A motor pod of a spray drone sits on the end of a 40 mm arm tube, and this part holds the tube down in the pod's saddle once the pod has been turned level. The saddle is 48 mm long and 62 mm wide, with flat shoulders 0.5 mm below the tube's axis and M4 threads 26.5 mm to each side, 10 and 38 mm from its outer end, where the pod's wall rises. At full power the rotor lifts with 120 N, 47 mm beyond that end, which presses the tube up against this part's inner end with about 120 N; it is out in the spray, and 1,800 are needed a year.

The shape is the same all along the tube, so I extrude it in 6063-T6, saw it to 47.5 mm and drill it. A year's need is only 86 m of profile. The cut length leaves 0.5 mm to the pod's wall.

A half shell 2.5 mm thick fits the tube, with ears 5.5 mm thick for four M4 screws. It stops 0.5 mm above the tube's axis, 1 mm from the saddle's shoulders, so it grips the tube before the ears could meet the saddle.

With plain ears, the screws would go on bending them down into that gap. Each ear therefore has a heel along its outer edge, 1.5 mm wide, that stands only 0.3 mm off the shoulder. When it touches, the ear is held on both sides of its screws, by the tube and by the heel, and further tightening only stretches the screws.

CAD program (build123d, mm):

```python
"""Pod cap. The origin is where the rotor's axis meets the tube's; x runs outward along the tube and z up, so the saddle's outer end is at x = -47."""

from build123d import *

CLEAR = {3: 3.4, 4: 4.5, 5: 5.5, 6: 6.6}
POD_NECK_X = -47
POD_NECK_W = 62
SADDLE_L = 48
SADDLE_D = 45
CAP_EAR_T = 6
CAP_FILLET = 1.5
EAR_Y = 26.5
EAR_INSET = 10
CLAMP_GAP, CAP_HEEL, HEEL_GAP = 0.5, 1.5, 0.3  # each ear of the cap comes down on its heel before the shell yields, and the screws then only pull on it
TUBE_D = 40
EAR_SCREWS = [(x, s * EAR_Y) for x in (POD_NECK_X - EAR_INSET, POD_NECK_X - SADDLE_L + EAR_INSET) for s in (1, -1)]


def holes(places, d):
    with BuildSketch() as sketch:
        with Locations(*places):
            Circle(d / 2)
    return sketch.sketch


def saddle_section(ear, root):
    """Half of the tube clamp, above its split."""
    with BuildSketch() as sketch:
        Circle(SADDLE_D / 2)
        Rectangle(POD_NECK_W, 2 * ear)
        fillet([v for v in sketch.vertices() if v.Y > 0 and abs(v.X) < SADDLE_D / 2], root)
        Circle(TUBE_D / 2, mode=Mode.SUBTRACT)
        split(bisect_by=Plane.XZ.offset(-CLAMP_GAP), keep=Keep.BOTTOM)
    return sketch.sketch


def cap_section():
    with BuildSketch() as sketch:
        add(saddle_section(CAP_EAR_T, CAP_FILLET))
        with Locations(*[(s * (POD_NECK_W - CAP_HEEL) / 2, HEEL_GAP - CLAMP_GAP) for s in (1, -1)]):
            Rectangle(CAP_HEEL, CAP_EAR_T, align=(Align.CENTER, Align.MIN))
    return sketch.sketch


with BuildPart() as cap:
    with BuildSketch(Plane.YZ.offset(POD_NECK_X - CLAMP_GAP)):
        add(cap_section())
    extrude(amount=CLAMP_GAP - SADDLE_L)
    extrude(holes(EAR_SCREWS, CLEAR[4]), CAP_EAR_T + 1, mode=Mode.SUBTRACT)

result = cap.part
```
